- Pivot for a small clear plate that lies over a microtome's blade and keeps sections flat. The user swings the plate away with a knob.
- Datum: the middle of the blade, measured along the pivot's axis to the left.
- At 0: a 3 mm stem carrying the plate crosses the axis and must slide through.
- From 24 to 37 mm: a lug with an 8.03 mm reamed bore, the only support. A wave washer, 0.6 mm high when fitted, presses on its inner face with 20 N, so the plate stays where it is put.
- From 47 to 70 mm: other parts come within 6.4 mm of the axis.
- Beyond 71 mm: a knob with a 6.35 mm bore, 12 mm deep.
- A finger may press on the plate with 10 N; it should then sink less than 0.01 mm from bending here.
- Wet, ethanol, -35 °C. 150 a year.

All features but one lie round a single axis, so this is a lathe part, in 303 stainless for the wet and the ethanol.

It starts as 12.7 mm bar, which stays full size between lug and knob and just passes the neighbouring parts. At 37 mm it steps down to 8 mm. The step bears on the lug's outer face. On the inner side a 7 mm groove takes an E-clip, and the wave washer sits between clip and lug. Washer and step together give about 30 N·mm of friction, enough to hold the plate.

The 8 mm end runs 6 mm past the middle, with a 3.1 mm cross hole for the stem. A 10 N push there bends the 24 mm overhang by 10 x 24³/(3 x 193,000 x 201) = 0.001 mm. Stress at the groove is about 7 MPa.

The outer end is 6.35 mm for 12 mm, to fill the knob's bore.

The model, in build123d:

```python
"""Anti-roll rod: z = 0 is the middle of the blade, and left is -z."""

import math
from build123d import *

CUT = Mode.SUBTRACT
FORE = (1, 0, 0)


def sin(a):
    return math.sin(math.radians(a))


def cos(a):
    return math.cos(math.radians(a))


def toward(at, direction):
    """The place whose z points along direction."""
    return Plane(at, z_dir=direction).location


LUG_Y = (24, 37)
WAVE_H = 0.6
ROLL_D = 8
ROLL_STEM = (3, 40)
CARRIAGE_HALF = 70


def rounded_line(corners, radii, closed=True):
    ends = []
    for before, p, after, r in zip(corners[-1:] + corners[:-1], corners, corners[1:] + corners[:1], radii):
        a, b = ((q - p).normalized() for q in (before, after))
        half = a.get_angle(b) / 2
        ends.append((p + a * r * cos(half) / sin(half), p + (a + b).normalized() * (r / sin(half) - r), p + b * r * cos(half) / sin(half)) if r else (p,))
    edges = [Edge.make_three_point_arc(*e) for e in ends if len(e) > 1]
    return Wire(edges + [Edge.make_line(e[-1], f[0]) for e, f in zip(ends, ends[1:] + ends[:closed]) if (e[-1] - f[0]).length > 1e-6])


def outline(points):
    """A face through (x, y) corners; a third number rounds that corner."""
    return Face(rounded_line([Vector(*p[:2]) for p in points], [sum(p[2:]) for p in points]))


def rod(d, z0, z1):
    return Solid.make_cylinder(d / 2, z1 - z0, Plane.XY.offset(z0))


def turned(profile):
    """A (diameter, z) profile revolved about z."""
    return Solid.revolve(Rot(90, 0, 0) * outline([(d / 2, *rest) for d, *rest in profile]), 360, Axis.Z)


def holes(places, direction, d, depth):
    add([toward(p, direction) * rod(d, 0, depth) for p in places], mode=CUT)


CLIP_D = 7
ROLL_GROOVE = (WAVE_H - LUG_Y[0], WAVE_H - LUG_Y[0] + 0.95)
ROLL_ROD = [(0, -CARRIAGE_HALF - 13), (5.4, -CARRIAGE_HALF - 13), (6.35, -CARRIAGE_HALF - 12.5), (6.35, -CARRIAGE_HALF - 1), (12.7, -CARRIAGE_HALF - 1), (12.7, -LUG_Y[1]), (ROLL_D, -LUG_Y[1]),
            (ROLL_D, ROLL_GROOVE[0]), *((CLIP_D, z) for z in ROLL_GROOVE), (ROLL_D, ROLL_GROOVE[1]), (ROLL_D, 5.5), (ROLL_D - 1, 6), (0, 6)]

with BuildPart() as bar:
    add(turned(ROLL_ROD))
    holes([(-6, 0, 0)], FORE, ROLL_STEM[0] + 0.1, 12)

result = bar.part
```
